- The gripping surface on the tip of a robot finger: 12 N on the pad when straight, up to about 60 N fully curled.
- Datum: centre of the tip's joint; z to the fingertip, y to the palm side.
- It sits on a metal core 11.7 mm across, straight up to z = 11, then a half ellipsoid that ends at z = 22.15. A channel 6 mm wide is open on the core's palm side up to z = 8.2.
- The fork that holds the tip has ears of 4.4 mm radius round the joint, and the tip turns in it by 90° toward the palm.
- With the tip straight, the back half of the fork (y below 0) reaches up to z = 3.8 and is the tip's stop.
- With the joint closed, the next segment lies beyond y = 6.8. Nearer the joint the fork then reaches up to z = 3.4, with a 1.6 mm radius in the corner.
- The metal must stay visible as a fingernail on the back of the end.
- Handled objects may be oily. 1,200 a year.

Oil rules out natural rubber, so the cap is nitrile. It is curved in two directions and there are 1,200 a year, which suits a small mould.

The wall is 0.83 mm, backed by metal, so the pad gives a little but does not roll under 60 N. Only the first 0.7 mm on the palm side, below the pad, bridges the core's channel. The wall makes the cap 13.4 mm across, 0.1 mm short of the next segment when the joint closes. The inside is 0.02 mm larger in radius than the core, for the adhesive. It widens nowhere toward the closed end, so the cap slides off its mould core along z.

Round the joint the rubber is cut back to a 4.65 mm radius, 0.25 mm clear of the ears. Beside that arc it stops at z = 3.9, 0.1 mm clear of the fork's back when straight and 0.5 mm clear of the fork when closed. It begins at z = 7.5 on the palm side and 7.3 on the back. Beyond z = 13.5 the back is left open to just behind the middle, and the bare metal there is the nail. The collar below it still goes all the way round and holds the cap on.

The model, in build123d:

```python
"""Fingertip cap."""

import math
from build123d import *

TIP_L = 23
END_JOINT = dict(ear=4.4, hood=3.8, edge=3.4, relief=6.8, shoulder_play=0.3)
GLUE = 0.02
TIP_R, CAP_R, DOME_Z, CAP_NOTCH, NAIL_Z, NAIL_Y = 5.85, 6.7, 11, 7.3, 13.5, -0.6
ADD = Mode.ADD
CUT = Mode.SUBTRACT


def outline(corners):
    """A face through corners (u, v) or (u, v, radius)."""
    points, turns = [Vector(c[0], c[1]) for c in corners], []
    for k, p in enumerate(points):
        a, b = (points[k - 1] - p).normalized(), (points[(k + 1) % len(points)] - p).normalized()
        radius, half = corners[k][2] if len(corners[k]) > 2 else 0, math.radians(a.get_angle(b)) / 2
        reach = radius / math.tan(half)
        turns.append((p + a * reach, p + (a + b).normalized() * (radius / math.sin(half) - radius), p + b * reach) if radius else (p, None, p))
    edges = []
    for (start, middle, end), following in zip(turns, turns[1:] + turns[:1]):
        edges += [Edge.make_three_point_arc(start, middle, end)] if middle else []
        edges += [Edge.make_line(end, following[0])] if (end - following[0]).length > 1e-6 else []
    face = Face(Wire(edges))
    return face if face.normal_at().Z > 0 else -face


def rectangle(u0, u1, v0, v1, radius=0):
    return [(u0, v0, radius), (u1, v0, radius), (u1, v1, radius), (u0, v1, radius)]


def extruded(axis, sketch, start, end, mode=ADD, at=Location()):
    """Extrudes corners or a sketch along an axis: across x it is drawn in (y, z), across y in (x, z), across z in (x, y)."""
    plane, way = {"x": (Plane.YZ, 1), "y": (Plane.XZ, -1), "z": (Plane.XY, 1)}[axis]
    faces = [outline(sketch)] if isinstance(sketch, list) else sketch.faces()
    place = at * plane.offset(way * start).location
    return extrude([f.moved(place) for f in faces], amount=way * (end - start), dir=Plane(place).z_dir, mode=mode)


def dome(radius, start, top, mode=ADD):
    """A round shank that ends in half an ellipsoid."""
    with BuildSketch(Plane.XZ) as section:
        with Locations((0, DOME_Z)):
            Ellipse(radius, top - DOME_Z)
        add(outline(rectangle(-20, 20, -20, DOME_Z)), mode=CUT)
        add(outline(rectangle(-radius, radius, start, DOME_Z)))
        add(outline(rectangle(-20, 0, -20, 40)), mode=CUT)
    return revolve(section.sketch, Axis.Z, mode=mode)


length = TIP_L
bend = 0
palm_z = 7.5
nail_z = NAIL_Z

with BuildPart() as rubber:
    dome(CAP_R, 0, length)
    dome(TIP_R + GLUE, -1, length - CAP_R + TIP_R + GLUE, CUT)
    with BuildSketch() as below:
        add(outline([(-10, -5), (10, -5), (10, palm_z), (5.2, palm_z), (END_JOINT["edge"], 3.9), (-4.2, 3.9), (-4.2, CAP_NOTCH), (-10, CAP_NOTCH)]))
        Circle(END_JOINT["ear"] + 0.25)
    extruded("x", below.sketch, -10, 10, CUT, Rot(bend, 0, 0))
    extruded("x", [(-10, nail_z), (NAIL_Y, NAIL_Z), (NAIL_Y, 40), (-10, 40)], -10, 10, CUT)

result = rubber.part
```
